This part is the floor of a 15.1 kg robotic mower's sealed room. Datum: the lawn under the drive axle, x toward the tail, z up.

- Wheel drives: axis at z 125; flange faces 168 to each side, with 51 mm spigots and four screws on a 50 mm square. 6 N m each, 12 at peak.
- Casters: upright axes at x -363, y ±128, outside the sealed room. Each has two 22 × 7 mm bearings, lower faces at z 133 and 163.
- Cutter: a bellows neck, 114 mm across, at x -178, top at z 150. Two 10 mm guide rods at x -92, y ±36, feet at z 117.5. The height frame rests at z 152.
- Battery: 139 long, 65 wide, 61 high, centred at x 33, z 119.
- Lid: flat joint at z 170, tight against a hose.
- Through the floor: M12 and M8 lead sockets at x -402, y -16 and 16, and a 20 mm main switch at x 62, y 104.
- Screwed down inside: two circuit boards at z 134, the battery clamp at z 100, the main board's holder at z 98 and, on top of the height frame, the tower that holds the guide rods' upper ends.

One hand carries the mower at the tail. Fertiliser and wet grass get everywhere. 15,000 a year.

Drives, casters and cutter all need true positions relative to each other, so one moulding holds them. PP-GF30 is stiff enough, and wet grass and fertiliser don't attack it.

The floor has two levels. It lies at z 122 over cutter and casters, and drops to z 82 round the battery and motors. Walls are 3.5 mm, with 1.8 mm inside radii where they meet. The corner where the step between the two levels meets the lower floor, near x -42, has this radius too, because cracks can start there if it's sharp. Outside it is rounded to 5.3 mm, which keeps the wall at 3.5 mm round the bend.

Caster bearings sit in ribbed outriggers outside the wall, so water there can't reach the electronics. Their seats are 21.91 mm, which grips a 22 mm bearing. The guide rods press 13.5 mm deep into 9.92 mm sockets.

The motor seats face sideways, so a slide on each side of the mould forms them. Ribs tie each seat's ring to its four screw bosses.

A 4 mm deep groove round the rim takes the seal, and the 16 screws stand outside it. Behind the tail wall, two arms carry a drained channel as the handle.

The model, in build123d:

```python
"""Lower chassis."""

from functools import cache
from math import copysign, cos, radians, sin, sqrt, tan
from build123d import *

WALL = 3.5
DRAFT, PIN_DRAFT = 1.0, 0.6
BIG, SMALL = (3.9, 3.12, 4.4, 7.8), (2.9, 2.32, 3.3, 5.8)
AXLE_Z = 125
CASTER_X = -335
CASTER_Y, TRAIL = 128, 28
SWIVEL_BEARINGS = (133, 163)
CHASSIS, CHASSIS_R = ((-418, -52), (-392, -84), (-338, -84), (-296, -132), (-80, -132), (-56, -156), (110, -156), (134, -132)), 14
SUMP_Z = 82
FLOOR_Z = 122
RIM_Z = 170
SUMP_X = -46
GROOVE, LIP_OUT, GROOVE_Z, CORNER = 4.4, 7, 166, 1.8  # CORNER: the inside radius where two walls meet
HANDLE, HANDLE_Y = (160, 178, 104), 55  # the carrying handle under the tail: front, back and top of its bar; its two arms
RIM_SCREWS = ((-429.5, 0), (145.5, 0), (-414, -75), (-282, -143.5), (-190, -143.5), (-98, -143.5), (-47, -167.5), (92, -167.5), (145.5, -100))
MAIN_SWITCH = (62, 104)
LEAD_SOCKETS = {"Charge": (-402, -16, 12), "Light": (-402, 16, 8)}  # x, y and thread: neither plug fits the other's socket
SEAT_Y = 168
FLANGE_SCREW = 25
SPIGOT_D = 51
CUT_LOW = 20
DISC_X = -178
COLLAR_R, COLLAR_Z, FRAME_Z = 57, 150, 152  # heights above the lawn
SCREW_X = -92
ROD_Y = 36
ROD_D = 10
BUSH = (111, 148)
ROD_FOOT = 117.5
ROD_FITS = (-0.08, 0.1)
MODULE = 1
GEAR_TEETH = 40
PINION_TEETH = 20
GEAR_Z = 138
PINION_X = SCREW_X + MODULE * (GEAR_TEETH + PINION_TEETH) / 2
FRAME_SCREWS = ((-226, -48), (-150, -62))
DOWEL = (SCREW_X, -66)
DOWEL_D = 4
TOWER_SCREWS = tuple((SCREW_X + dx, DOWEL[1]) for dx in (-14, 14))
CELL_L = 65
CELL_PITCH = 19.6
PACK = (33, 119)
FRAME_RING = 21.6
PACK_HALF = CELL_PITCH + FRAME_RING / 2
CLAMP_SCREWS = ((-28, -47, 100), (84, -47, 100))
HOLDER_SCREW = (106, -72, 98)
CUTTER_BOARD = ((-178, 98, 134), (84, 48), (37, 19))
LOOP_BOARD = ((-358, 0, 134), (44, 120), (17, 55))
BEARINGS = {"6001": (12, 28, 8), "608": (8, 22, 7), "626": (6, 19, 6)}
SEAT_FIT = 0.09


def mirrored(half):
    """The whole outline of a plan whose left half is given from front to back."""
    return [*half, *((x, -y) for x, y in reversed(half) if y)]


def pairs(*spots):
    """Each spot on the left and its twin on the right."""
    return [(x, side * y, *rest) for x, y, *rest in spots for side in ((1, -1) if y else (1,))]


def rounded(corners, radius=0.0, inset=0.0):
    """A polygon with round corners, drawn in by inset."""
    points = [Vector(*c) for c in corners]
    way = copysign(1, sum(a.cross(b).Z for a, b in zip(points, points[1:] + points[:1])))
    arcs, ends = [], []
    for before, corner, after in zip(points[-1:] + points, points, points[1:] + points[:1]):
        a, b = (corner - before).normalized(), (after - corner).normalized()
        na, nb = (Vector(-v.Y, v.X) * way for v in (a, b))
        side, mitre = copysign(1, a.cross(b).Z * way), (na + nb) / (1 + na.dot(nb))
        centre, r = corner + mitre * side * radius, side * radius - inset
        ends.append((centre - na * r, centre - nb * r) if radius else (corner + mitre * inset,) * 2)
        arcs.append([Edge.make_three_point_arc(ends[-1][0], centre - mitre.normalized() * r, ends[-1][1])] if radius else [])
    return Face(Wire([e for arc, p, q in zip(arcs, ends, ends[1:] + ends[:1]) for e in (*arc, Edge.make_line(p[1], q[0]))]))


def stepped(corners, radius, steps, inset=0.0, at=Plane.XY):
    """A plan with round corners, lofted straight through steps of (height, inset)."""
    return Solid.make_loft([at.offset(z) * rounded(corners, radius, d + inset).outer_wire() for z, d in steps], ruled=True)


def drafted(corners, z0, z1, radius=0.0, draft=DRAFT, inset=0.0, at=Plane.XY):
    """A plan at z0 that narrows by its draft on the way to z1."""
    return stepped(corners, radius, ((z0, 0), (z1, abs(z1 - z0) * tan(radians(draft)))), inset, at)


def oblong(x0, x1, y0, y1):
    return [(x0, y0), (x1, y0), (x1, y1), (x0, y1)]


def across(outline, y0=-300, y1=300, inset=0.0, radius=0.0):
    """A side outline (x, z), drawn through from y0 to y1."""
    return Solid.extrude(Plane.XZ.offset(-y0) * rounded(outline, radius, inset), (0, y1 - y0, 0))


def cone(x, y, z0, z1, d, draft=0.0):
    """A round of diameter d at z0 that widens by its draft on the way to z1."""
    at, h = Plane((x, y, z0), x_dir=(1, 0, 0), z_dir=(0, 0, z1 - z0)), abs(z1 - z0)
    return Solid.make_cone(d / 2, d / 2 + h * tan(radians(draft)), h, at) if draft else Solid.make_cylinder(d / 2, h, at)


def pilot(x, y, seat, root, screw=BIG):
    return cone(x, y, seat, root, screw[1], -PIN_DRAFT)


def boss(x, y, seat, root, screw=BIG, cored=None):
    """A screw boss with its mouth at seat, cored down to the wall that it grows from, or only so deep."""
    return cone(x, y, seat, root, screw[3], PIN_DRAFT) - pilot(x, y, seat, seat + cored if cored else root, screw)


def rib(a, b, root, tip, thick=2.0):
    """A rib from a to b in plan, thick at its tip, with draft toward its root."""
    a, b = Vector(*a), Vector(*b)
    side = Vector(a.Y - b.Y, b.X - a.X).normalized() * thick / 2
    return drafted([tuple(p)[:2] for p in (a - side, b - side, b + side, a + side)], tip, root, 0, -PIN_DRAFT)


def turned(*profile, radius=0.0, inset=0.0):
    """A profile of (radius, z) revolved about z."""
    return Solid.revolve(Plane.XZ * rounded(profile, radius, inset), 360, Axis.Z)


def ring_of(radius, count, start=0):
    return [(radius * cos(radians(start + 360 * k / count)), radius * sin(radians(start + 360 * k / count))) for k in range(count)]


OUTLINE = mirrored(CHASSIS)
SWIVELS = pairs((CASTER_X - TRAIL, -CASTER_Y))
SEATS = [Plane((0, side * SEAT_Y, AXLE_Z), x_dir=(1, 0, 0), z_dir=(0, side, 0)) for side in (-1, 1)]
FLANGE_SCREWS = ring_of(FLANGE_SCREW * sqrt(2), 4, 45)
RODS = pairs((SCREW_X, -ROD_Y))
SWIVEL_SEATS = ((SWIVEL_BEARINGS[0] + 7, SWIVEL_BEARINGS[0]), (SWIVEL_BEARINGS[1] - 0.2, RIM_Z))  # floor and mouth of each; the lower one carries the nose


def board_screws(board, at=(0, 0)):
    (x, y, z), _, (dx, dy) = board
    return sorted({(at[0] + x + i * dx, at[1] + y + k * dy, z) for i in (-1, 1) for k in (-1, 1)})


def pin_socket(x, y, floor, mouth, d):
    """A round pocket with its lead-in."""
    way = copysign(1, mouth - floor)
    return Pos(x, y) * turned((0, floor), (d / 2, floor), (d / 2, mouth - 0.5 * way), (d / 2 + 0.5, mouth), (0, mouth))


def bearing_seat(x, y, floor, mouth, size):
    """The pocket of a standard bearing; it grips, and so has no draft."""
    return pin_socket(x, y, floor, mouth, BEARINGS[size][1] - SEAT_FIT)


def tub(inset):
    """The lower chassis as a lump: shallow over the cutter and casters, deep round battery and motors."""
    body = drafted(OUTLINE, RIM_Z + inset, SUMP_Z + inset, CHASSIS_R, 1.5, inset)
    body -= across([(-500, 0), (SUMP_X + 3, 0), (SUMP_X, FLOOR_Z), (-500, FLOOR_Z)], inset=-inset, radius=5)
    below = body.faces().filter_by(lambda face: face.bounding_box().max.Z < RIM_Z)
    foot = below.sort_by(Axis.Z)[0].edges()  # round the lower floor, with the corner where the step meets it
    return body.fillet(CORNER + WALL - inset, [e for e in below.edges() if e in foot or sum(e in face.edges() for face in below) == 1])


def handle():
    """A channel, open above and drained, between two arms that reach from the sump up to the rim."""
    (front, back, top), wall = HANDLE, CHASSIS[-1][0]
    side = ((0, top), (0.3, SUMP_Z + 5), (1.7, SUMP_Z + 1.5), (5, SUMP_Z))
    bar = [*((back - d, z) for d, z in reversed(side)), *((front + d, z) for d, z in side)]
    arm = across([*bar[:5], (wall + LIP_OUT, RIM_Z), (wall - 9, RIM_Z), (wall - 9, SUMP_Z)])
    with BuildPart() as part:
        add(across(bar, -HANDLE_Y, HANDLE_Y))
        add([rib((wall - 8, y), (back + 1, y), RIM_Z, SUMP_Z, 2.8) & arm for y in (-HANDLE_Y, HANDLE_Y)])
        add(drafted(oblong(front + 3, back - 3, 2 - HANDLE_Y, HANDLE_Y - 2), top, SUMP_Z + WALL, 3), mode=Mode.SUBTRACT)
        add([cone((front + back) / 2, y, SUMP_Z, SUMP_Z + WALL, 5, DRAFT) for y in (9 - HANDLE_Y, HANDLE_Y - 9)], mode=Mode.SUBTRACT)
    return part.part


@cache
def lower_chassis_body():
    """The lower chassis without the two motor seats."""
    floor, sump, under = FLOOR_Z + WALL, SUMP_Z + WALL, GROOVE_Z - WALL
    with BuildPart() as room:
        add(tub(WALL))
        posts = [boss(x, y, FRAME_Z, FLOOR_Z) for x, y in pairs(*FRAME_SCREWS, *TOWER_SCREWS)]
        posts += [boss(*s, FLOOR_Z, SMALL) for s in board_screws(CUTTER_BOARD) + board_screws(LOOP_BOARD)]
        posts += [boss(*s, SUMP_Z) for s in pairs(*CLAMP_SCREWS, HOLDER_SCREW)]
        posts += [cone(x, y, CUT_LOW + BUSH[0], FLOOR_Z, ROD_D + 6, DRAFT) for x, y in RODS]
        posts += [cone(x, y, FRAME_Z + 2 * WALL + 1, FLOOR_Z, DOWEL_D - 0.1, PIN_DRAFT) for x, y in pairs(DOWEL)]  # locate the height frame and the tower
        posts += [cone(DISC_X, 0, COLLAR_Z, FLOOR_Z, 2 * COLLAR_R + 6, DRAFT)]
        add(posts, mode=Mode.SUBTRACT)
        ribs = [rib((x, -170), (x, 170), FLOOR_Z, floor + 5) for x in (-320, -280, -250)] + [rib((-320, y), (-250, y), FLOOR_Z, floor + 4.5) for y in (-40, 0, 40)]
        ribs += [rib((x, side * (CELL_L / 2 + 0.6)), (x, side * 170), SUMP_Z, sump + 13) for x in (-14, 14, 40) for side in (-1, 1)]
        ribs += [rib((-50, side * 22), (104, side * 22), SUMP_Z, PACK[1] - PACK_HALF, 2.4) for side in (-1, 1)]
        ribs += [rib((x, -30), (x, 30), SUMP_Z, PACK[1] - 12) for x in (PACK[0] + side * (3 * CELL_PITCH + FRAME_RING / 2 + 1.3) for side in (-1, 1))]
        ribs += [rib((x - 11.5, y), (x + 11.5, y), FLOOR_Z, FRAME_Z - 1) for x, y in pairs(DOWEL)]
        ribs += [rib((PINION_X - 4, 0), (PINION_X + 4, 0), FLOOR_Z, GEAR_Z - 0.8)]  # keeps the pinion on its shaft
        add(ribs, mode=Mode.SUBTRACT)
    with BuildPart() as part:
        add(tub(0))
        add([drafted(OUTLINE, RIM_Z, under, CHASSIS_R, DRAFT, -LIP_OUT), handle()])
        add([cone(x, y, RIM_Z, RIM_Z - 13, BIG[3] + 3, -DRAFT) for x, y in pairs(*RIM_SCREWS)])
        for x, y in SWIVELS:  # outriggers of the casters
            side = copysign(1, y)
            add(drafted([(x - 12, side * 88), (x - 16, y + side * 16), (x + 16, y + side * 16), (x + 56, side * 124), (x + 24, side * 88)], RIM_Z, RIM_Z - WALL, 4))
            add(cone(x, y, RIM_Z, SWIVEL_BEARINGS[0], 29, -DRAFT))
            add([rib((x, y), end, RIM_Z - 1, SWIVEL_BEARINGS[0] + 4, 2.4) for end in ((x - 7, side * 80), (x + 22, side * 80), (x + 54, side * 112))])
        add([cone(x, y, FLOOR_Z + 1, ROD_FOOT - WALL, ROD_D + 6.5, -DRAFT) for x, y in RODS])
        add(room.part, mode=Mode.SUBTRACT)
        add([pin_socket(x, y, ROD_FOOT, CUT_LOW + BUSH[0], ROD_D + ROD_FITS[0]) for x, y in RODS], mode=Mode.SUBTRACT)
        add(drafted(OUTLINE, RIM_Z, GROOVE_Z, CHASSIS_R, DRAFT, -GROOVE) - drafted(OUTLINE, GROOVE_Z, RIM_Z, CHASSIS_R, DRAFT, 0.1), mode=Mode.SUBTRACT)
        add([pilot(x, y, RIM_Z, RIM_Z - 14) for x, y in pairs(*RIM_SCREWS)], mode=Mode.SUBTRACT)
        add(cone(DISC_X, 0, COLLAR_Z, FLOOR_Z - 1, 2 * COLLAR_R, DRAFT), mode=Mode.SUBTRACT)
        for x, y in SWIVELS:
            add([*(bearing_seat(x, y, *seat, "608") for seat in SWIVEL_SEATS), cone(x, y, SWIVEL_BEARINGS[0], RIM_Z, 19, PIN_DRAFT)], mode=Mode.SUBTRACT)
        add([cone(x, y, FLOOR_Z, floor, d + 0.2) for x, y, d in LEAD_SOCKETS.values()] + [cone(*MAIN_SWITCH, SUMP_Z, sump, 20)], mode=Mode.SUBTRACT)
    return part.part


wall = SEAT_Y + CHASSIS[5][1]  # from the seat's face in to the wall at the rim
with BuildPart() as part:
    add(lower_chassis_body())
    for seat in SEATS:
        ring = cone(0, 0, 0, -wall - 4, SPIGOT_D + 8, PIN_DRAFT).fuse(*(cone(x, y, 0, -wall - 4, BIG[3] + 1, PIN_DRAFT) for x, y in FLANGE_SCREWS))
        ring = ring.fuse(*(rib((0, 0), end, -wall - 4, -1) for end in FLANGE_SCREWS))
        add(seat * ring - tub(1))
        add([seat * pilot(x, y, 0, -wall) for x, y in FLANGE_SCREWS], mode=Mode.SUBTRACT)
        add(seat * turned((0, 0), (SPIGOT_D / 2 + 1.65, 0), (SPIGOT_D / 2 + 1.65, -2.7), (SPIGOT_D / 2 + 0.3, -2.7), (SPIGOT_D / 2, -24), (0, -24)),
            mode=Mode.SUBTRACT)

result = part.part
```
